- Closes the encoder room at the back of a servo motor that gets knocked about; dust must stay out.
- Datum: motor axis, y up; z = 0 is the plane of four seats on the end bell, positive outward.
- Seats: M4 threads at (±31.2, 44.8) and (±47.6, −27), in bare metal that reaches up to 6.3 mm from the thread's middle. The bell is earthed, and 460 V leads run through the room: a metal cover must be earthed through these seats.
- Bell's joint face: z = −1, with a soft gasket 1.5 mm thick on it that must be pressed to 1 mm.
- Bell's outline, right half, mirrored: (34.8, 56.5), (34.8, 40.7), (47.8, 24.2), (54.6, 23.2), (54.6, −34.2), (42.2, −34.4), (24.2, −48.4), (23.2, −54.6). Corner radii in the same order: 2, 1.5, 2.5, 3, 7, 2.5, 2.5, 3. Stay within it.
- Opening: 99 mm diameter, with bays out to x = ±51.2, y = 53 and y = −51.2.
- Encoder: 50 mm diameter, ends at z = 4. Outside radius 35 the room is free down to z = −5.
- Nothing beyond z = 10.
- 5,000 a year.

A thin closed shell that takes knocks suits steel better than plastic: a blow dents it and doesn't crack it. I use 1.2 mm DC01, which draws well, blanked and pressed, then painted. On the underside a patch 14 mm across is masked round each screw hole, wider than the seat, so that no paint holds the sheet off it: there bare steel bears on the bell's bare seats, which earths the cover should a 460 V lead ever chafe against it.

The encoder stands 4 mm proud of the seats, so the middle rises into a shallow dome. Its inside is at 5.8 mm, which leaves 1.8 mm over the encoder, and its outside at 7.0.

Between dome and rim the sheet dips 3.2 mm into the opening as a ring-shaped bead. That stiffens the rim between screws that are far apart, where the gasket would otherwise push it up. The rim itself stays flat, because it has to bear on the seats and on the gasket together.

The edge follows the bell's outline and stops 0.3 mm short at the top, so it can't stand above the bell. Four 4.5 mm holes take the M4 screws.

The model, in FreeCAD:

```python
"""Cover. z = 0 is the underside of the rim, and the dome rises along +z."""

import math

import FreeCAD as App
import Part
from FreeCAD import Vector

DECK_H = 56.5
BELL_REAR = [(34.8, 57, 2), (34.8, 40.7, 1.5), (47.8, 24.2, 2.5), (54.6, 23.2, 3), (54.6, -34.2, 7), (42.2, -34.4, 2.5), (24.2, -48.4, 2.5), (23.2, -54.6, 3)]
COVER_T = 1.2
COVER_LINE = [(0, 5.8, 0), (30, 5.8, 8), (40.6, 1.2, 3.5), (42.2, -3.2, 1.8), (47, -3.2, 1.8), (47.8, 0, 1.8), (70, 0, 0)]
COVER_SCREWS = [(31.2, 44.8), (-31.2, 44.8), (-47.6, -27), (47.6, -27)]
CLEARANCE = {3: 3.4, 4: 4.5}


def outline(corners):
    """A face through corners (x, y) or (x, y, radius)."""
    points = [Vector(c[0], c[1], 0) for c in corners]
    radii = [c[2] if len(c) > 2 else 0 for c in corners]
    bends = []
    for before, point, after, r in zip([points[-1], *points], points, [*points[1:], points[0]], radii):
        back = (before - point).normalize()
        ahead = (after - point).normalize()
        half = back.getAngle(ahead) / 2
        reach = r / math.tan(half)
        middle = point + (back + ahead).normalize() * (r / math.sin(half) - r)
        bends.append((point + back * reach, middle, point + ahead * reach))
    edges = []
    for bend, following, r in zip(bends, [*bends[1:], bends[0]], radii):
        if r:
            edges.append(Part.Arc(*bend).toShape())
        edges.append(Part.LineSegment(bend[2], following[0]).toShape())
    return Part.Face(Part.Wire(edges))


def both_sides(half):
    """The corners of a right half, followed by their mirror images."""
    return [*half, *[(-x, y, r) for x, y, r in reversed(half)]]


def turned(profile):
    """A solid of revolution about z from corners (radius, z) or (radius, z, fillet)."""
    face = outline(profile)
    face.rotate(Vector(0, 0, 0), Vector(1, 0, 0), 90)
    return face.revolve(Vector(0, 0, 0), Vector(0, 0, 1), 360)


def beside(line, by):
    """The corners of a line (x, y, radius), moved to its left by a distance."""
    ways = [Vector(b[0] - a[0], b[1] - a[1], 0).normalize() for a, b in zip(line, line[1:])]
    corners = []
    for (x, y, r), before, after in zip(line, [ways[0], *ways], [*ways, ways[-1]]):
        mitre = (before + after) * (by / (1 + before.dot(after)))
        corners.append((x - mitre.y, y + mitre.x, r and r - by * (1 if before.cross(after).z > 0 else -1)))
    return corners


COVER_CORNERS = both_sides([(BELL_REAR[0][0], DECK_H - 0.3, 2), *BELL_REAR[1:]])


def cover_face(side):
    """The sheet's outer (1) or inner (-1) face: (radius, z, fillet)."""
    return [(r, z + COVER_T / 2, bend) for r, z, bend in beside(COVER_LINE, side * COVER_T / 2)]


sheet = turned([*cover_face(1), *reversed(cover_face(-1))])
blank = outline(COVER_CORNERS).extrude(Vector(0, 0, 24))
blank.translate(Vector(0, 0, -12))
holes = [Part.makeCylinder(CLEARANCE[4] / 2, 24, Vector(x, y, -12)) for x, y in COVER_SCREWS]

result = sheet.common(blank).cut(holes)
Part.show(result)
```
